This is the cover over the electronics bay of a hand-launched aircraft. Users open it by hand before each flight, 200 aircraft a year.

Coordinates are mm aft of the spinner's tip and above the thrust line. Seen from the side, the opening's line runs (337, 70), (345, 47) with radius 10, (445, 4) with radius 215, (564, 35) with radius 10, (571, 70). The shell's edge lies 0.25 outside that line. The cover continues the skin, whose half width and crest are 59 and 54 at station 350, 58 and 53 at 430, 54 and 48 at 520, 46.5 and 41 at 600, with superellipse sections of exponent about 2.3.

A lip reaches 4 mm in under the edge, 1.4 below the outer surface. The frame carries two 6 × 3 mm magnets on the centre line, facing up at (356, 47) and (553, 38.5). Each lies flush in the floor of a round recess, 9.4 mm wide, which takes the cover's magnet seat. A dish in the frame lets a fingertip under the cover's left edge at station 393. A satellite receiver underneath must see the sky. Expect about 2 N of suction, and -10 to +40 °C.

The receiver rules out metal and carbon, and 200 covers a year do not pay for an injection mould. Sintered nylon lets the signal through and forms the cover and its magnet seats in one piece. It is sanded and painted to match the skin, with the fits masked.

The wall is 1.1 mm. The lip lies 1.4 mm down, so 0.3 mm is left there for paint and print error before the cover stands proud. The edge is drawn 0.25 mm inside the opening's line, which makes a 0.5 mm gap to the shell all round.

Two magnets opposite those in the frame hold it, so there are no screws to undo or lose. Each sits in a 6.1 mm pocket, 3 mm deep, in a boss of 8.6 mm that grows down from the wall. The boss and its pocket end 0.3 mm above the frame's magnet. A boss that ended level with the magnet's face would leave no room there: any glue under the magnet or print error in the boss would lift the cover proud, in spite of the 0.3 mm at the lip. The magnets are glued in while they lie on the frame's and the cover is held flush, so they stand 0.3 mm out of their bosses and the pairs meet face to face. Their pull against suction is to be tested.

CAD program (FreeCAD, mm):

```python
"""Rear hatch."""

import math
import FreeCAD as App
import Part
from FreeCAD import Vector

POD = [  # station, half width, crest, keel, fullness above, fullness below
    (41, 21, 21, 21, 2, 2), (50, 25.3, 25.3, 25.3, 2, 2), (62, 29.7, 29.7, 29.7, 2, 2), (90, 37, 36, 38, 2.1, 2.2),
    (140, 45.5, 43, 48, 2.2, 2.4), (200, 52, 48.5, 56, 2.3, 2.6), (270, 57, 52.5, 63, 2.3, 2.9), (350, 59, 54, 69, 2.3, 3.2),
    (430, 58, 53, 72, 2.3, 3.3), (520, 54, 48, 71, 2.3, 3), (600, 46.5, 41, 64, 2.2, 2.6), (680, 36.5, 32.5, 51, 2.1, 2.3),
    (760, 26.5, 24, 36, 2.1, 2.1), (840, 19, 17.8, 24, 2.3, 2), (920, 14.5, 14.2, 17, 2.5, 2), (1021, 11.5, 10.5, 12, 2.5, 2)]
POD_DRAFT = 0.035
REAR_HATCH = [(337, 70), (345, 47, 10), (445, 4, 215), (564, 35, 10), (571, 70)]
HATCH_GAP = 0.25
HATCH_WALL = 1.1
REAR_MAGNETS = [(356, 47), (553, 38.5)]
MAGNET_D, MAGNET_H, MAGNET_BOSS = 6, 3, 8.6
MAGNET_ROOM = 0.3  # for glue behind the magnets and print error in their bosses


def steps(start, end, count):
    return [start + (end - start) * k / count for k in range(count + 1)]


def blend(rows, at):
    """The values of a table between its rows, on a smooth curve."""
    k = min(max(sum(row[0] <= at for row in rows) - 1, 0), len(rows) - 2)

    def rate(j, i):
        p, q, r = rows[min(max(j, 1), len(rows) - 2) - 1:][:3]
        before, after = (q[i] - p[i]) / (q[0] - p[0]), (r[i] - q[i]) / (r[0] - q[0])
        return before + (after - before) * (2 * rows[j][0] - p[0] - q[0]) / (r[0] - p[0])

    a, b = rows[k], rows[k + 1]
    h = b[0] - a[0]
    t = (at - a[0]) / h
    return [(1 - t) ** 2 * ((1 + 2 * t) * a[i] + t * h * rate(k, i)) + t * t * ((3 - 2 * t) * b[i] + (t - 1) * h * rate(k + 1, i))
            for i in range(1, len(a))]


def curve(points):
    spline = Part.BSplineCurve()
    spline.interpolate(Points=points, Parameters=[float(k) for k in range(len(points))])
    return spline.toShape()


def outline(corners, grow=0.0):
    """A face in the YZ plane through corners (y, z) or (y, z, radius)."""
    points = [Vector(0, corner[0], corner[1]) for corner in corners]
    runs = []
    for i, (point, corner) in enumerate(zip(points, corners)):
        if len(corner) < 3:
            runs.append([point])
            continue
        radius = corner[2]
        back = (points[i - 1] - point).normalize()
        ahead = (points[(i + 1) % len(points)] - point).normalize()
        half_angle = back.getAngle(ahead) / 2
        reach = radius / math.tan(half_angle)
        middle = (back + ahead).normalize() * (radius / math.sin(half_angle) - radius)
        runs.append([point + back * reach, point + middle, point + ahead * reach])
    edges = []
    for run, following in zip(runs, runs[1:] + runs[:1]):
        if len(run) > 1:
            edges.append(Part.Arc(*run).toShape())
        edges.append(Part.LineSegment(run[-1], following[0]).toShape())
    face = Part.Face(Part.Wire(edges))
    if grow:
        face = face.makeOffset2D(grow, join=2)
    return face


def across(side_view, half=70):
    """A side view (y, z), drawn out across the aircraft."""
    return side_view.translated(Vector(-half, 0, 0)).extrude(Vector(2 * half, 0, 0))


def pod_point(y, turn, inset=0.0):
    """A point of the fuselage at station y; turn runs from the crest over the left flank to the keel at 180."""
    row, ahead, behind = (blend(POD, y + step) for step in (0, -1, 1))
    wide, crest, keel = (row[i] - inset * math.hypot(1, (behind[i] - ahead[i]) / 2) for i in range(3))
    s, c = math.sin(math.radians(turn)), math.cos(math.radians(turn))
    high, full = (crest, row[3]) if c > 0 else (keel, row[4])
    reach = (abs(s) ** full + abs(c) ** full) ** (-1 / full)
    x = wide * reach * s
    return Vector(x, y, (high - POD_DRAFT * (full - 2) * abs(x)) * reach * c)


def pod_body(inset, front, back):
    stations = steps(front, back, max(round((back - front) / 18), 3))
    sections = [Part.Wire([curve([pod_point(y, turn, inset) for turn in steps(-180, 180, 40)])]) for y in stations]
    return Part.makeLoft(sections, True, False, False, 8)


def hatch_body(corners, inset):
    return pod_body(inset, corners[0][0] - 35, corners[-1][0] + 20)


corners = REAR_HATCH
magnets = [(y, z + MAGNET_ROOM) for y, z in REAR_MAGNETS]  # ends of the bosses, above the faces that meet

cover = hatch_body(corners, 0).common(across(outline(corners, -HATCH_GAP)))
bosses = [Part.makeCylinder(MAGNET_BOSS / 2, 15, Vector(0, y, z)) for y, z in magnets]
cover = cover.cut(hatch_body(corners, HATCH_WALL).cut(bosses))
cover = cover.cut([Part.makeCylinder(MAGNET_D / 2 + 0.05, MAGNET_H, Vector(0, y, z)) for y, z in magnets])

result = cover
Part.show(result)
```
